- Bottom plate of a counterweight that runs inside a square column, 284 mm clear. Datum: the column's centre, x to the rear.
- On it rests a stack of steel slabs; all together weigh 198 kg and are lifted at up to 3 m/s².
- Lifting point: a flat hanger, 96 wide, that stands on the plate from x = 7.5 to 23.5.
- Four M12 tie rods end in it, at (-80, ±80) and (85, ±45).
- Two 25 mm guide rods pass at (20, ±108). Their shoes are held from below by M6 screws at x = -11 and 51, y = ±108.
- At its lowest it straddles chain wheels and their brackets, which fill x < -11 and y = ±48.
- A cable duct fills x = 70 to 130, y = -142 to -102.
- 60 a year.

This plate is mostly a set of clearances, which suits laser cutting: one 268 mm square of S235 leaves 8 mm to each wall.

A slot 104 wide runs in from the front edge to x = 0. It passes the wheel brackets with 4 mm a side and stops short of the hanger, which needs solid plate to be welded to. The rear corner is cut away from x = 64 and y = -95, 6 to 7 mm clear of the duct. Slots 36 wide, open to the sides, clear the guide rods by 5.5 mm, so only the shoes touch them.

It is 20 mm thick, mainly for thread: the tie rods screw straight into it, so no nuts hang underneath. Strength is ample. The front half of the load, 1.3 kN, hangs on the two arms beside the slot. Each arm's neck, 43 mm from the slot's corner to the rod slot, is bent by 0.65 kN at 74 mm to about 17 MPa. The M6 holes for the shoes are tapped through.

The part in OpenSCAD (millimetres):

```openscad
// Weight foot.

$fn = 96;

SIDES = [-1, 1];
SLAB_W = 268;
SLAB_NOTCH = [64, -95];
SLAB_SLOT = 104;
WEIGHT_FOOT_T = 20;
TIE_ROD_XY = [for (p = [[-80, 80], [85, 45]], side = SIDES) [p[0], side * p[1]]];
GUIDE_D = 25;
GUIDE_X = 20;
GUIDE_Y = 108;
SHOE_PITCH = 62;

function grid(a, b) = [for (i = SIDES, j = SIDES) [i * a / 2, j * b / 2]];

function xy(corner) = [corner[0], corner[1]];
function unit(v) = v / norm(v);

// The arc of radius r in a square corner at p, from the side along u to the side along v.
function arc(p, u, v, r) =
    [for (t = [0 : 360 / $fn : 90]) p + r * (u + v - v * cos(t) - u * sin(t))];

// A polygon with square corners; the third number rounds its corner.
module outline(corners) {
    n = len(corners);
    polygon([
        for (i = [0 : n - 1])
            let (
                p = xy(corners[i]),
                u = unit(xy(corners[(i + n - 1) % n]) - p),
                v = unit(xy(corners[(i + 1) % n]) - p)
            )
            each arc(p, u, v, corners[i][2])
    ]);
}

module holes(points, d) {
    for (p = points)
        translate(p) circle(d = d);
}

// With a slot that is open to the front.
module weight_plate(tie_hole, slot_end) {
    half = SLAB_W / 2;
    notch_x = SLAB_NOTCH[0];
    notch_y = SLAB_NOTCH[1];

    difference() {
        outline([
            [-half, -half, 12],
            [notch_x, -half, 6],
            [notch_x, notch_y, 6],
            [half, notch_y, 6],
            [half, half, 12],
            [-half, half, 12],
            [-half, SLAB_SLOT / 2, 6],
            [slot_end, SLAB_SLOT / 2, 6],
            [slot_end, -SLAB_SLOT / 2, 6],
            [-half, -SLAB_SLOT / 2, 6]
        ]);
        for (side = SIDES)
            hull()
                for (y = [GUIDE_Y, 2 * half - GUIDE_Y])
                    translate([GUIDE_X, side * y]) circle(d = GUIDE_D + 11);
        holes(TIE_ROD_XY, tie_hole);
    }
}

function shoe_screws() = [for (p = grid(SHOE_PITCH, 2 * GUIDE_Y)) [GUIDE_X + p[0], p[1]]];

linear_extrude(height = WEIGHT_FOOT_T)
    difference() {
        weight_plate(12, 0);
        holes(shoe_screws(), 6);
    }
```
